- The plain bearing for every pivot in the finger linkages of a hand exoskeleton: 126 in each device (100 white, 26 black), 2,520 a year.
- It fits a 3.3 mm reamed bore in a link 5 mm thick, of acrylic or nylon. Two go into each bore, one from each face.
- A hardened shoulder screw, 1.98 mm across, turns in it.
- Side plates 6 mm apart pass the link's faces. Total side play must be 0.2 mm, with no plate rubbing on the link.
- Acrylic sheet can be a few tenths of a millimetre off its nominal thickness, so flanges are faced to suit the sheet as measured.
- Acrylic links craze if the fit is tight.
- Worst load: about 310 N on a pair, in a hard fist against the end stop. Otherwise slow swings under light load, without oil.

Friction here is taken from a weak hand's opening help, so the sleeve is acetal, which runs dry on steel. It is round and small, and a lathe turns and drills it from bar in one setting.

The flange does the spacing. The gap of 6 mm, less the 5 mm link and 0.2 mm of play, leaves 0.4 mm for each flange. At 5 mm across, it keeps the plates off the link. That is the nominal size: a link only 0.2 mm too thick would take all the play. The flange is therefore faced to half of what the measured gap leaves over the measured link and the play.

The body is 3.32 mm across, a press of only 0.02 mm for the sake of the acrylic, with a 0.2 mm lead-in. The overall length is 2.8 mm, so 2.4 mm enters the link and two sleeves leave 0.2 mm between them. They cannot meet and hold a flange off its face while the link measures over 4.8 mm; for a thinner one the body is shortened too.

The bore is 2.1 mm for free running. In a fist the pair carries 310 / (2 × 2 × 2.4) = 32 MPa.

The part in FreeCAD (millimetres):

```python
"""Sleeve."""

import FreeCAD as App
import Part
from FreeCAD import Vector

INNER_T = 5
GAP = 6
SIDE_PLAY = 0.2
RUNNING_FIT = 0.1
PRESS_FIT = 0.02
LEAD = 0.3  # default of stepped(); the sleeve takes SLEEVE_LEAD instead
PIVOT_D = 2
PIVOT_BORE = 3.3
SLEEVE_D, SLEEVE_BORE = PIVOT_BORE + PRESS_FIT, PIVOT_D + RUNNING_FIT
SLEEVE_LENGTH, SLEEVE_LEAD = 2.8, 0.2
FLANGE_D, FLANGE_T = 5, (GAP - SIDE_PLAY - INNER_T) / 2


def stepped(foot_d, foot, top_d, length, lead=LEAD):
    """A wide foot and a narrow top with a lead-in."""
    base = Part.makeCylinder(foot_d / 2, foot)
    top = Part.makeCylinder(top_d / 2, length - lead)
    tip = Part.makeCone(top_d / 2, top_d / 2 - lead, lead, Vector(0, 0, length - lead))
    return base.multiFuse([top, tip]).removeSplitter()


part = stepped(FLANGE_D, FLANGE_T, SLEEVE_D, SLEEVE_LENGTH, SLEEVE_LEAD)
part = part.cut(Part.makeCylinder(SLEEVE_BORE / 2, SLEEVE_LENGTH))

result = part
Part.show(result)
```
